Two rollers lead a toothed belt round the drive pulley of a vertical axis. Both are this part. The smooth back of the belt runs on it and turns through 90 degrees.

The belt is 32 mm wide, polyurethane with high-flex steel cords, and runs at up to 2 m/s. At peak force it pulls with 1.07 kN. Each roller turns on two 6002 bearings, 15 × 32 × 9, with a 19 mm spacer between their inner rings. The outer ends of the bearings are to lie flush with the roller's sides. The arm's flat face passes 37 mm from the roller's axis, so nothing may reach that far. Every gram rides on a moving slide. The yearly need is 300.

Bearings and spacer fix the width at 9 + 19 + 9 = 37 mm. The rest is a compromise between a large bend for the belt and distance from the passing arm.

The tread is 50 mm across. Flanges 55 mm across and 1.5 mm thick leave 34 mm for the 32 mm belt. They reach 27.5 mm from the axis, which clears the arm's face by 9.5 mm.

Turning through 90 degrees, the belt presses with √2 × 1.07 = 1.5 kN, or about 0.76 kN a bearing. The bearings' outer rings turn with the roller, so they are pressed into seats 0.02 mm under size. Each stops on a middle shoulder 2 mm high.

The roller is turned from 6061-T6 bar, which is light and strong enough for a wall 9 mm thick over the bearings.

The part in CadQuery (millimetres):

```python
"""Z roller."""

import cadquery as cq

LEAD_IN = 0.5
TIGHT = 0.02
T10_WIDTH = 32
T10_FACE = T10_WIDTH + 5  # pulley and roller over their flanges
ROLLER_RIM = 1.5
BEARING_6002_D, BEARING_6002_W = 32, 9
Z_ROLLER_D, Z_ROLLER_FLANGE = 50, 55

seat_r, deep, w = (BEARING_6002_D - TIGHT) / 2, BEARING_6002_W, T10_FACE
half = [
    (seat_r - 2, deep),
    (seat_r, deep),
    (seat_r, LEAD_IN),
    (seat_r + LEAD_IN, 0),
    (Z_ROLLER_FLANGE / 2, 0),
    (Z_ROLLER_FLANGE / 2, ROLLER_RIM),
    (Z_ROLLER_D / 2, ROLLER_RIM),
]
wheel = (
    cq.Workplane("XZ")
    .polyline(half + [(r, w - z) for r, z in half[::-1]])
    .close()
    .revolve(360, (0, 0, 0), (0, 1, 0))
)

result = wheel
```
